Two 100 mm rollers at the front of a delivery robot help it over door sills and catch it when it nods forward. This piece holds both, one on each side, on shoulder screws with a 12 mm shoulder and an M10 thread 16 mm long. Datum: the top of the steel nose plate, directly under the rollers' common axis, y backward. The axis is 7.3 mm up. The plate is 32 mm wide and 12.7 thick, and the rollers must pass beside it. Two M6 × 25 screws come up through it at y = 14 and y = 30. Another bracket's foot ends at y = −15. In the worst nod the rollers push up with 770 N together. The robot works indoors on floors that are mopped. One is needed per robot, 3,000 a year.

The push is upward and the piece sits on top of the plate, so the screws hold it down. Pivoting on its heel at y = 39, it loads the front screw with about 1,060 N. That is 53 MPa in an M6, and steel threads stand it easily.

Flat bar of 38.1 × 19.05 mm needs no machining outside. I saw it 50 mm long, drill and tap it in a jig, and zinc plate it against wet floors. The width sets the rollers' inner faces 3 mm clear of the nose plate, and leaves 6 mm between the ends of the two M10 screws.

One thread runs right through for both rollers, which keeps them in line. With its axis 7.3 mm up, the 12 mm shoulder still seats fully on the side face. The block reaches only 11 mm forward, short of the bracket's foot.

The part in CadQuery (millimetres):

```python
"""Roller block. Its origin lies on the chassis, under the rollers' axis."""

import cadquery as cq

ROLLER_D = 100
ROLLER_LIFT = 2
ROLLER_PIN = (12, 30, 10, 16)
ROLLER_Z, ROLLER_BLOCK, ROLLER_BLOCK_Y, ROLLER_BLOCK_SCREWS = ROLLER_D / 2 + ROLLER_LIFT, (38.1, 19.05), (-11, 39), (14, 30)
CHASSIS_T = 12.7
CHASSIS_LOW = 32
CHASSIS_Z = CHASSIS_LOW + CHASSIS_T

(wide, high), (front, back) = ROLLER_BLOCK, ROLLER_BLOCK_Y
block = (
    cq.Workplane("XY")
    .center(0, (front + back) / 2)
    .box(wide, back - front, high, centered=(True, True, False))
    .faces(">X")
    .workplane(origin=(0, 0, ROLLER_Z - CHASSIS_Z))
    .hole(ROLLER_PIN[2])
    .faces(">Z")
    .workplane(origin=(0, 0, 0))
    .pushPoints([(0, y) for y in ROLLER_BLOCK_SCREWS])
    .hole(6)
)

result = block
```
